All cables and air for a robot arm enter through the back of its cast base. This part closes that opening and carries the connectors.

Datum: centre of the opening, x to the right and y up, seen from outside.
- Opening 200 × 144 mm, in a flat face 240 mm wide that reaches from y = −100 to y = 92.
- Eight M4 threads in that face, at x = ±108 with y = 0 and ±80, and at x = 0 with y = ±80. A 1 mm rubber gasket lies between.
- Power connector: cut-out 82 × 35, flange 113 × 43, four M4 on 103 × 32.
- Signal connector: cut-out 64 × 35, flange 93 × 43, four M4 on 83 × 32.
- One M12 × 1 air union and one M5 earth screw.
- Inside, a 112 × 52 mm circuit board on four M3 standoffs, 103 × 43 apart.
- Nothing may need holding from behind during fitting.
- Oil mist, dust, plugging by hand. 400 needed yearly.

A flat plate does this job, so it is laser-cut from DC01 steel. It is 4 mm thick because every connector screws straight into it. That gives an M4 screw more than five threads and needs no nuts behind. Steel also gives the earth screw a sound thread.

The plate measures 232 × 176 mm, which leaves a 16 mm rim round the opening for the gasket. The eight fixing holes run down the middle of that rim.

Both connectors sit side by side in the lower half, at x = −48 and x = 58. Their flanges are then 3 mm apart and clear the fixing screws. The board goes above them on the inside, centred at y = 38, so the connectors' backs stay free for wiring. The air union at x = 74 and the earth screw at x = −82 use the space on either side of the board.

The part in CadQuery (millimetres):

```python
"""Connector panel."""

import cadquery as cq

CLEAR = {3: 3.4, 4: 4.5, 5: 5.5, 6: 6.6, 8: 9, 10: 11}
PANEL_W, PANEL_H, PANEL_T, PANEL_Z, PANEL_RIM = 232, 176, 4, 100, 16
POWER_SOCKET = dict(x=-48, cut=(82, 35), holes=(103, 32))  # heavy-duty housing size 16 B
SIGNAL_SOCKET = dict(x=58, cut=(64, 35), holes=(83, 32))  # size 10 B
SOCKET_Z, AIR_INLET, PANEL_EARTH = 62, (74, 110), (-82, 125)
BOARD_W = 112
BOARD_H = 52
BOARD_Z = 138
BOARD_INSET = 4.5

SOCKET_SIZES = (POWER_SOCKET, SIGNAL_SOCKET)
PANEL_HOLES = [
    (i * (PANEL_W - PANEL_RIM) / 2, j * (PANEL_H - PANEL_RIM) / 2)
    for i in (-1, 0, 1)
    for j in (-1, 0, 1)
    if i or j
]

panel = (
    cq.Workplane("XY")
    .box(PANEL_W, PANEL_H, PANEL_T, centered=(True, True, False))
    .edges("|Z")
    .fillet(6)
)

for s in SOCKET_SIZES:
    socket_at = (s["x"], SOCKET_Z - PANEL_Z, 0)
    opening = (
        cq.Workplane("XY")
        .box(*s["cut"], PANEL_T, centered=(True, True, False))
        .edges("|Z")
        .fillet(2)
        .translate(socket_at)
    )
    panel = (
        panel.cut(opening)
        .faces(">Z")
        .workplane(origin=socket_at)
        .rect(*s["holes"], forConstruction=True)
        .vertices()
        .hole(4)
    )

panel = (
    panel.faces(">Z")
    .workplane(origin=(0, 0, 0))
    .pushPoints(PANEL_HOLES)
    .hole(CLEAR[4])
    .pushPoints([(PANEL_EARTH[0], PANEL_EARTH[1] - PANEL_Z)])
    .hole(5)
    .pushPoints([(AIR_INLET[0], AIR_INLET[1] - PANEL_Z)])
    .hole(12)
)

panel = (
    panel.faces(">Z")
    .workplane(origin=(0, BOARD_Z - PANEL_Z, 0))
    .rect(BOARD_W - 2 * BOARD_INSET, BOARD_H - 2 * BOARD_INSET, forConstruction=True)
    .vertices()
    .hole(3)
)

result = panel
```
